Inside an underwater glider, two 4 mm discs hold the electronics and two battery strings between them. Four of these spacers tie the discs together.

- Distance between the discs' inner faces: 225 mm.
- Each disc has a 5.5 mm hole for the spacer.
- Behind the first disc waits an M5 female thread, 10 mm deep, in line with the spacer.
- Ahead of the second disc, an M5 × 12 cap screw fastens it.
- The nearest battery surface is 6.3 mm from the spacer's axis.
- The frame weighs about 16 kg. A 3 g jolt along the hull puts about 120 N on each spacer, in pull or push.
- Dry inside; it must take a spanner during assembly.
- 48 a year.

Hexagon bar gives the spanner its flats with no milling. I take 8 mm across flats in 6061-T6; its corners reach 4.6 mm from the axis, so the battery stays clear.

One end is turned down to an M5 stud 12 mm long. It passes the 4 mm disc and leaves 8 mm in the thread behind, so it clamps the disc without a separate screw. A short neck of 3.8 mm diameter lets the shoulder seat flat. The other end is tapped 10 mm deep, for the 8 mm of cap screw that comes through the second disc.

The neck is the weakest section: 120 N on 11.3 mm² is 11 MPa. The bar would buckle only at about 3.3 kN, so handling size decides the section, not strength.

CAD program (build123d, mm):

```python
"""Fore tie rod."""

from build123d import *

LEAD_IN = 0.5
COARSE = {3: 0.5, 4: 0.7, 5: 0.8, 6: 1}  # ISO 261 pitches
STRING_L = 223
CUP_PROUD = 1
DECK_L = STRING_L + 2 * CUP_PROUD
TIE_ROD_AF = 8
TIE_STUD = 12
TIE_TAP = 10


def lower(places, depth):
    return [place * Pos(0, 0, -depth) for place in places]


def half_section(*points):
    """A flat face with its corners at these points."""
    with BuildSketch() as sketch:
        Polygon(*points, align=None)
    return sketch.sketch


def upright_section(*points):
    """Points (radius, height), for a revolve about Z."""
    return Plane.XZ * half_section(*points)


def drill(places, d, depth, start=0):
    with Locations(*lower(places, start)):
        Cylinder(d / 2, depth - start, align=(Align.CENTER, Align.CENTER, Align.MAX), mode=Mode.SUBTRACT)


def tap(places, d, depth, pitch=None):
    """A thread at its major diameter, and the run-on of its tap drill."""
    pitch = pitch or COARSE[d]
    drill(places, d, depth, -LEAD_IN)
    drill(places, round(d - pitch, 1), depth + 1.6 * pitch)


def hexagon(af, z, height, mode=Mode.ADD, turn=30):
    with BuildSketch(Plane.XY.offset(z)) as sketch:
        RegularPolygon(af / 2, 6, major_radius=False, rotation=turn)
    extrude(sketch.sketch, amount=height, mode=mode)


length = DECK_L

with BuildPart() as tie:
    hexagon(TIE_ROD_AF, 0, length, turn=0)
    revolve(upright_section((0, 0), (1.9, 0), (1.9, -1.5), (2.5, -1.5), (2.5, LEAD_IN - TIE_STUD), (2.5 - LEAD_IN, -TIE_STUD), (0, -TIE_STUD)))
    tap([Pos(0, 0, length)], 5, TIE_TAP)

result = tie.part
```
